Design the driven gear of a gearbox's first reduction: the pinion brings 49.4 N m at 1,450 rpm, either way, and the gear's shaft must turn at 26/36 of that speed. Heights count from the spacer on which the gear stands: the pinion, with 26 teeth of module 2.5 and a 15° right-hand helix, reaches from 0 to 24 mm on a parallel axis 80.2 mm away and continues upward as a 57 mm neck; the gear's own shaft is 30 mm thick, has a key 8 x 7 x 36 mm, sunk 4 mm and centred at 19 mm, and carries a circlip at 38 mm. Oil drips from above on the gear's disc, 37 mm from its axis, and must be thrown out from there to the teeth; 60 gears are made each year.

The ratio asks for 36 teeth, and with the pinion's module and helix these fit the 80.2 mm between the axes. The helix is left-hand, opposite to the pinion's, and the face is 24 mm wide like its mate's.

The gear is turned from 20MnCr5, broached, hobbed and case-hardened, for hard flanks over a tough core. Bore and flanks are ground afterwards, which removes the distortion of hardening.

A hub 46 mm across extends the bore to 38 mm, so spacer and circlip hold the gear both ways against the helix's thrust. It also gives the key its length. The torque is 49.4 x 36/26 = 68 N m, or 4.6 kN at the shaft's surface; on 28 x 3 mm of straight key this bears 54 N/mm². The hub lies well inside the 87 mm root circle, so hob and grinding wheel pass over it. A 2 mm fillet joins it to the toothed disc. From there the disc's upper face is flat as far as the tooth gaps, with no rim to hold the oil back: at 1,047 rpm, oil 37 mm from the axis is driven outward with 45 times its weight, and so runs out to the teeth.

CAD program (build123d, mm):

```python
"""Helical gear."""

from collections import namedtuple
from math import atan2, cos, degrees, hypot, pi, radians, sin, sqrt, tan
from build123d import *

def polar(radius, angle, centre=(0, 0)):
    return centre[0] + radius * cos(radians(angle)), centre[1] + radius * sin(radians(angle))


KEY_8 = (8, 7, 4, 3.3)
HELICAL_BEARING = (30, 62, 16)
KEYWAY_ROOT = 0.6
PRESSURE_ANGLE, FLANK_PLAY = 20, 0.06
INPUT_MODULE, HELIX, INPUT_PAIR = 2.5, 15, (26, 36)
TOOTH_ROOF, ROOF_START = 120, 0.1  # the pointed ends of teeth that slide into mesh: included angle; where they run out, over the root
ROOF_SLOPE = 1 / tan(radians(TOOTH_ROOF / 2))
VALLEY_SLOPE = sqrt(1 - ROOF_SLOPE ** 2)  # outward, between two roofs, which thus lean 45 degrees to the gear's face
INPUT_FACE = 24
HUB_ROOT = 2
HELICAL_HUB = (46, 38)


def upright(centre, z, turn=0):
    return Pos(*centre, z) * Rot(0, 0, turn)


def hanging(centre, z):
    return Pos(*centre, z) * Rot(180, 0, 0)


ORIGIN = (0, 0)
Rim = namedtuple("Rim", "module teeth z face turn pointed helix shift", defaults=(0, (), 0, 0))
HELICAL_RIM = Rim(INPUT_MODULE, INPUT_PAIR[1], 0, INPUT_FACE, helix=-HELIX)


def outline(points, plane=Plane.XZ, radius=0):
    with BuildSketch(plane) as sketch:
        Polygon(*points, align=None)
        if radius:
            fillet(sketch.vertices(), radius)
    return sketch.sketch


def turned(outside, inside=0, start=0, edge=0.5, root=0):
    """Half section from steps of (diameter, where it ends); a groove adds the radius of its corners. Inside is a bore or steps.

    Outer corners are broken by edge, shoulders rounded by root; a groove of radius 0 keeps its sharp edges for a circlip."""
    def stairs(steps):
        ends = [start] + [step[1] for step in steps]
        return [(Vector(d / 2, z), *radius) for k, (d, _, *radius) in enumerate(steps) if ends[k] != ends[k + 1] for z in ends[k:k + 2]]

    rim = stairs(outside) + stairs(inside if isinstance(inside, list) else [(inside, outside[-1][1])])[::-1]
    corners, rounded, points = [corner for corner, *_ in rim], [corner for corner in rim if any(corner[1:])], []
    sharp = [corner.Y for corner, *radius in rim if radius == [0]]
    for before, corner, after in zip(corners[-1:] + corners, corners, corners[1:] + corners[:1]):
        come, go = corner - before, after - corner
        outer, room = come.cross(go).Z > 0, min(come.length, go.length)
        if edge and corner.X and outer and room > 3 * edge and corner.Y not in sharp:
            points += [corner - come.normalized() * edge, corner + go.normalized() * edge]
        else:
            points.append(corner)
        if root and not outer and (corner,) in rim and room > root + edge:
            rounded.append((corner, root))
    with BuildSketch(Plane.XZ) as section:
        Polygon(*points, align=None)
        for corner, radius in rounded:
            fillet(section.vertices().sort_by_distance(corner)[0], radius)
    return section.sketch


def seat_bore(diameter, length):
    """Through a hub, with a lead-in at each end."""
    r = diameter / 2
    revolve(outline([(0, 0), (r + 0.5, 0), (r, 0.5), (r, length - 0.5), (r + 0.5, length), (0, length)]), Axis.Z, mode=Mode.SUBTRACT)


def keyway_section(shaft, key):
    with BuildSketch() as section:
        Rectangle(shaft / 2 + key[3], key[0], align=(Align.MIN, Align.CENTER))
        fillet(section.vertices().group_by(Axis.X)[-1], KEYWAY_ROOT)
    return section.sketch


def keyway(shaft, key, length, turn=0):
    extrude(Rot(0, 0, turn) * keyway_section(shaft, key), length, mode=Mode.SUBTRACT)


def pitch_radius(module, teeth, helix=0):
    return module * teeth / 2 / cos(radians(helix))


def tooth_flank(module, teeth, helix=0, shift=0, addendum=1):
    """Radius and angle from the tooth's middle, root to tip, as the hob's rounded corner and straight flank generate them."""
    radius, slope, corner, stretch = pitch_radius(module, teeth, helix), radians(PRESSURE_ANGLE), 0.2 * module, 1 / cos(radians(helix))
    lift = shift * module
    half, centre_depth = pi * module / 4 - FLANK_PLAY + lift * tan(slope), 1.25 * module - lift - corner
    centre = half + centre_depth * tan(slope) + corner / cos(slope)
    hob = [(centre - corner * cos(n), centre_depth + corner * sin(n), n) for n in map(radians, (90, 68, 50, 38, 29))]
    spread_squared = 1 + 1 / (tan(slope) * stretch) ** 2
    tip = (radius - sqrt(radius ** 2 + spread_squared * ((radius + lift + addendum * module) ** 2 - radius ** 2))) / spread_squared
    hob += [(half + depth * tan(slope), depth, slope) for depth in (0.9 * module - lift, 0.5 * module - lift, -lift, (tip - lift) / 2, tip)]
    flank = []
    for along, depth, normal in hob:
        aside = -depth / tan(normal) / stretch
        flank.append((hypot(radius - depth, aside), degrees(atan2(aside, radius - depth) + (along * stretch - aside) / radius)))
    return flank


def gear_section(rim, turn):
    flank = tooth_flank(rim.module, rim.teeth, rim.helix, rim.shift)
    (root, root_angle), pitch, edges = flank[0], 360 / rim.teeth, []
    for k in range(rim.teeth):
        middle = turn + k * pitch
        rising, falling = ([Vector(polar(r, middle + side * a)) for r, a in flank] for side in (-1, 1))
        edges += [Edge.make_spline(rising), Edge.make_three_point_arc(rising[-1], polar(flank[-1][0], middle), falling[-1]), Edge.make_spline(falling),
                  Edge.make_three_point_arc(falling[0], polar(root, middle + pitch / 2), polar(root, middle + pitch - root_angle))]
    return Face(Wire(edges))


def rim_radii(rim):
    """Of the roots and of the tips."""
    return [pitch_radius(rim.module, rim.teeth, rim.helix) + (rim.shift + height) * rim.module for height in (-1.25, 1)]


def rim_twist(rim):
    return degrees(rim.face * tan(radians(rim.helix)) / pitch_radius(rim.module, rim.teeth, rim.helix))


def tooth_end(rim, way):
    """On the rim's upper (1) or lower (-1) face, with z out of it and x through a gap."""
    return Rot(0, 0, rim.turn + 180 / rim.teeth) * (upright(ORIGIN, rim.z + rim.face) if way > 0 else hanging(ORIGIN, rim.z))


def tooth_valley(rim):
    """A vee along x that deepens from the root outward, and so slopes the ends of the teeth on both its sides."""
    side, reach = 2 * rim.module, 3 * rim.module
    with BuildPart() as valley:
        with BuildSketch(Plane.YZ.offset(rim_radii(rim)[0] + ROOF_START)):
            Polygon((0, 0), (side, side * ROOF_SLOPE), (side, reach), (-side, reach), (-side, side * ROOF_SLOPE), align=None)
        extrude(amount=reach * hypot(1, VALLEY_SLOPE), dir=Vector(1, 0, -VALLEY_SLOPE).normalized())
    return valley.part


def gear_rim(rim):
    twist = rim_twist(rim)
    section = Pos(0, 0, rim.z) * gear_section(rim, rim.turn - twist / 2)
    if rim.helix:
        add(Solid.extrude_linear_with_rotation(section, (0, 0, rim.z), (0, 0, rim.face), twist))
    else:
        extrude(section, rim.face, dir=(0, 0, 1))
    for way in rim.pointed:
        valley = tooth_valley(rim)
        with Locations(tooth_end(rim, way)):
            with PolarLocations(0, rim.teeth):
                add(valley, mode=Mode.SUBTRACT)


def helical_hub():
    with BuildPart() as hub:
        revolve(turned([(INPUT_MODULE * (INPUT_PAIR[1] - 1.5), INPUT_FACE), HELICAL_HUB], edge=0, root=HUB_ROOT), Axis.Z)
        chamfer(hub.edges().sort_by(Axis.Z)[-1], 0.5)
        seat_bore(HELICAL_BEARING[0], HELICAL_HUB[1])
    return hub.part


hub = helical_hub()
with BuildPart() as gear:
    gear_rim(HELICAL_RIM)
    Hole(HELICAL_HUB[0] / 2)
    add(hub)
    keyway(HELICAL_BEARING[0], KEY_8, HELICAL_HUB[1])

result = gear.part
```
